This shell joins a crawler to its tether. It hinges on the tail so that it can tip from level to upright when the crawler hangs. From the hinge's axis, with the shell level:

- Tail: flat face 18 ahead; ears 10.2 either side of the middle, reaching 9 behind the hinge and 12 above and below it, their rear corners rounded to 8. An 8 mm pin from each ear reaches in to 4 from the middle.
- Upright, the shell must rest on a face 11 ahead of the hinge and 12 to 17.5 above it. This is the end of a bridge that the shell lies under when level.
- Tether plug: captive M24 x 1.5 nut, 16 mm nose, 3.2 mm key pointing down and reaching 9.5 from the axis.
- Contact insert: 16 mm, 6 thick, with contacts 4.5 high. The key must engage before they touch.
- A 4 mm lead leaves forwards, 3 below the hinge.
- Pull: 4,400 N, the tether's breaking load.
- Wet grit. 150 a year.

The shell is mostly round, so it is turned from 303 bar, 26 mm across; fork, flat and keyway are then milled.

The plug's bore is 15 mm deep. Insert and contacts fill 10.5, so the key is 4.5 mm in before anything touches. The weakest ring, the relief behind the M24 thread, keeps 168 mm²: 4,400 / 168 = 26 MPa.

Flats at ±10 mm fit between the ears. A 7 mm slot leaves two cheeks of 6.5 mm for the pins and a path for the lead, which enters through a 5 mm hole 3 mm below the axis. The lead bends at the hole's mouth in the slot each time the shell tips, and a sharp edge would chafe it. So the mouth is rounded to 0.5 mm, which widens it to 6 mm, within the slot's 7.

The heel reaches 18 mm ahead and rests on the tail when level. A flat 11 mm above the hinge becomes the upright stop. The corner between them is rounded to 10.9 mm, so that it never swings beyond 18 mm and the shell can turn.

The part in FreeCAD (millimetres):

```python
"""Connector body. z runs aft from the hinge, y is down.."""

import math

import FreeCAD as App
import Part
from FreeCAD import Vector

SIDES = (1, -1)  # left, right
DOWN = Vector(0, 0, -1)  # down the shell's own axis: forwards when it is level
RIGHT = Vector(-1, 0, 0)
LEAD_D = 4
TAIL_REAR = 220
HINGE_Y = 238
TONGUE_HALF = 10
STOP_FLAT = 11
CONNECTOR_D, CONNECTOR_L, THREAD_AT = 26, 33, 18  # M24 x 1.5, for the coupling nut that is captive on the tether's plug
SOCKET_BORE = 16
KEYWAY_W = 3.2
KEYWAY_TO = 9.5
HINGE_PIN_D = 8
LEAD_DROP = 3  # the lead runs so far under the hinge, where its length stays the same as the connector tips
LEAD_ROUND = 0.5  # the lead bends over the mouth of its hole, which a sharp edge would make chafe it


def section(corners):
    """Half a turned section, (radius, station) a corner; a third number chamfers that corner."""
    points = []
    for k, corner in enumerate(corners):
        here = Vector(corner[0], 0, corner[1])
        beside = [Vector(c[0], 0, c[1]) for c in (corners[k - 1], corners[(k + 1) % len(corners)])]
        points += [here + (b - here).normalize() * corner[2] for b in beside] if len(corner) > 2 else [here]
    return Part.Face(Part.makePolygon(points + points[:1]))


def keyway():
    """It points down in the connector."""
    half, end = KEYWAY_W / 2, KEYWAY_TO - KEYWAY_W / 2
    a, b = Vector(-half, 0, THREAD_AT), Vector(-half, end, THREAD_AT)
    c, d = Vector(half, end, THREAD_AT), Vector(half, 0, THREAD_AT)
    tip = Part.Arc(b, Vector(0, KEYWAY_TO, THREAD_AT), c).toShape()
    return Part.Face(Part.Wire([Part.makeLine(a, b), tip, Part.makeLine(c, d), Part.makeLine(d, a)]))


heel, bore = HINGE_Y - TAIL_REAR, SOCKET_BORE / 2
body = section([(0, -heel), (CONNECTOR_D / 2, -heel), (CONNECTOR_D / 2, THREAD_AT, 0.3), (10.9, THREAD_AT), (10.9, THREAD_AT + 2.5), (12, THREAD_AT + 2.5),
                (12, CONNECTOR_L, 1), (bore, CONNECTOR_L, 0.5), (bore, THREAD_AT), (0, THREAD_AT)]).revolve(Vector(0, 0, 0), Vector(0, 0, 1), 360)
body = body.cut(keyway().extrude(Vector(0, 0, CONNECTOR_L - THREAD_AT)))
for s in SIDES:
    x = min(s * TONGUE_HALF, s * (TONGUE_HALF + 5))
    body = body.cut(Part.makeBox(5, 30, heel + 14, Vector(x, -15, -heel)))
body = body.cut(Part.makeBox(7, 30, heel + 14, Vector(-3.5, -15, -heel)))

radius = STOP_FLAT - 0.1
y, z = radius - STOP_FLAT, radius - heel  # centre of the rounded corner
start, end = Vector(-15, -STOP_FLAT, z), Vector(-15, y, -heel)
middle = Vector(-15, y - radius * math.sqrt(0.5), z - radius * math.sqrt(0.5))
side = Part.makePolygon([end, Vector(-15, 15, -heel), Vector(-15, 15, 60), Vector(-15, -15, 60),
                         Vector(-15, -15, THREAD_AT + 1), Vector(-15, -STOP_FLAT, THREAD_AT + 1), start])
side = Part.Wire(side.Edges + [Part.Arc(start, middle, end).toShape()])
body = body.common(Part.Face(side).extrude(Vector(30, 0, 0)))

body = body.cut(Part.makeCylinder(HINGE_PIN_D / 2, 2 * TONGUE_HALF, Vector(TONGUE_HALF, 0, 0), RIGHT))
body = body.cut(Part.makeCylinder((LEAD_D + 1) / 2, THREAD_AT - 14, Vector(0, LEAD_DROP, THREAD_AT), DOWN))
body = body.removeSplitter()
mouth = [e for e in body.Edges
         if isinstance(e.Curve, Part.Circle) and e.Curve.Center.distanceToPoint(Vector(0, LEAD_DROP, 14)) < 0.001]  # in the slot
body = body.makeFillet(LEAD_ROUND, mouth)

result = body
Part.show(result)
```
